A vacuum pump's motor runs from a 48 V converter at 980 Hz and draws 5.4 A a phase during run-up. Its laminated core is 16 mm long with a 30 mm bore and twelve slots between 16.2 and 23 mm radius, separated by 3 mm teeth and open to the bore through 2 mm mouths. The two-pole rotor, 29 mm across, gives an estimated 0.35 T peak at the bore. Design the three-phase winding, 1,000 a year. From the core's faces it may extend 9.5 mm upward and 8.5 mm downward, where a temperature sensor follows; other leads pass outside 26.5 mm radius. Epoxy is later poured round it against a 30 mm mandrel, to carry its heat away and shield it from the gas.

Supply voltage fixes the turns. The rotor's flux is 0.35 T · 30 mm · 16 mm = 0.17 mWb, so 24 turns a phase give about 24 V peak, or 41 V between lines in star. With 28 turns it would reach 48 V and leave the converter nothing to drive current with. The flux is an estimate, so this voltage is to be tested.

Each turn is eight strands of 0.4 mm copper, 1 mm² in all, which carries 5.4 A/mm². Thin strands pass the 2 mm mouths and bend easily at the ends. They are wound into the slots over a 0.2 mm liner and impregnated.

In a two-pole motor the coils span half the circle, so three cross at any place in the end turns. That makes 288 strands, 36 mm² of copper, and I allow a ring of 9.2 × 8 mm, about half full.

The rings run from 15.8 to 25 mm radius. This leaves 0.8 mm for epoxy inside and 1.5 mm to the passing leads. The edges of their end faces are rounded by 1 mm.

The part in build123d (millimetres):

```python
"""Motor winding."""

from collections import namedtuple
from build123d import *

Core = namedtuple("Core", "z h d")
MOTOR = Core(99, 16, 60)
LINER = 0.2
Slots = namedtuple("Slots", "count tooth inner outer end_turns")
MOTOR_SLOTS = Slots(12, 3, 16.2, 23, 8)
TURNS_IN = 15.8
TURNS_OUT = 25
NOTCH_FLOOR = 26.5
UP = (Align.CENTER, Align.CENTER, Align.MIN)
OUT = (Align.MIN, Align.CENTER)


def ring(outside, bore, height):
    with BuildPart() as part:
        Cylinder(outside / 2, height, align=UP)
        Hole(bore / 2)
    return part.part


def slot_rooms(slots, liner):
    with BuildSketch() as rooms:
        Circle(slots.outer - liner)
        Circle(slots.inner + liner, mode=Mode.SUBTRACT)
        with PolarLocations(0, slots.count):
            Rectangle(NOTCH_FLOOR, slots.tooth + 2 * liner, align=OUT, mode=Mode.SUBTRACT)
    return rooms.sketch


liner = LINER
core = MOTOR
slots = MOTOR_SLOTS
liner = liner

rooms, turns = slot_rooms(slots, liner), ring(2 * TURNS_OUT, 2 * TURNS_IN, slots.end_turns)
with BuildPart() as winding:
    extrude(rooms, core.h)
    with Locations((0, 0, -slots.end_turns), (0, 0, core.h)):
        add(turns)
    ends = winding.edges().group_by(Axis.Z)
    fillet(ends[0] + ends[-1], 1)

result = winding.part
```
